- Holds a drive wheel's two bearings on a warehouse robot, close to the tread. 2,000 a year.
- Datum: the face of the housing's seat on the outside of the suspension arm, 106 diameter and cut 1 mm deep, distances outward along the axle.
- A gearbox pilot, 55 diameter, stands 4 mm proud of that face and sets the centre.
- Bearings: two 6006 (30 × 55 × 13), side by side, directly after the pilot.
- Four M8 screws on an 84 circle go through the arm into the gearbox. They are driven from outside through 22 mm holes in the wheel.
- The wheel hub's boss starts at 36; its rim leaves at least 160 diameter free around the housing.
- A 38 mm spacer turns with the shaft and passes out of the housing.
- Wheel load 980 N, acting 37 mm out.
- The bearings must not be squeezed endways.

Pilot and bearings share the same diameter, so a single 55 mm bore does both jobs: its first 4 mm slide over the gearbox's pilot and the rest holds the bearings. Shaft and gearbox then share one centre, with no second fit to add error.

The bore is 30.1 deep against 4 + 26 of pilot and bearings, which leaves 0.1 of float. A lip of 48 bore keeps the outer rings in and clears the 38 spacer by 5 mm all round.

It is turned from free-cutting steel. The nose comes first, then flange face and bore in one chucking, so the face is square to the bore. The flange is 102 by 8 with four 9 mm holes. The nose is 68 outside, a 6.5 mm wall, and ends at 34, 2 mm short of the turning boss. Zinc keeps rust off; the fits are masked.

The part in CadQuery (millimetres):

```python
"""Hub housing."""

import cadquery as cq

CLEAR = {3: 3.4, 4: 4.5, 5: 5.5, 6: 6.6, 8: 9, 10: 11}
ARM_X = 243
ARM_T = 12
HUB_BOLT_R = 42
SPIGOT_D = 55
SPIGOT_L = 14
SPOT_DEPTH = 1
HOUSING_X = ARM_X + ARM_T - 2 * SPOT_DEPTH
WHEEL_BEARING, BEARING_FLOAT = (30, 55, 13), 0.1  # 6006
BEARING_X = ARM_X + SPIGOT_L
HOUSING_D, HOUSING_FLANGE, HOUSING_NOSE, HOUSING_L, HOUSING_LIP = 102, 8, 68, 34, 48
HOUSING_SEAT = BEARING_X + 2 * WHEEL_BEARING[2] + BEARING_FLOAT - HOUSING_X


def turned(*profile):
    """A solid of revolution about z through (diameter, z) points."""
    return (
        cq.Workplane("XZ")
        .polyline([(d / 2, z) for d, z in profile])
        .close()
        .revolve(360, (0, 0, 0), (0, 1, 0))
    )


result = (
    turned(
        (SPIGOT_D + 1, 0),
        (HOUSING_D, 0),
        (HOUSING_D, HOUSING_FLANGE),
        (HOUSING_NOSE, HOUSING_FLANGE),
        (HOUSING_NOSE, HOUSING_L - 1),
        (HOUSING_NOSE - 2, HOUSING_L),
        (HOUSING_LIP, HOUSING_L),
        (HOUSING_LIP, HOUSING_SEAT),
        (SPIGOT_D, HOUSING_SEAT),
        (SPIGOT_D, 0.5),
    )
    .copyWorkplane(cq.Workplane("XY", origin=(0, 0, HOUSING_FLANGE)))
    .polarArray(HUB_BOLT_R, 45, 360, 4)
    .hole(CLEAR[8])
)
```
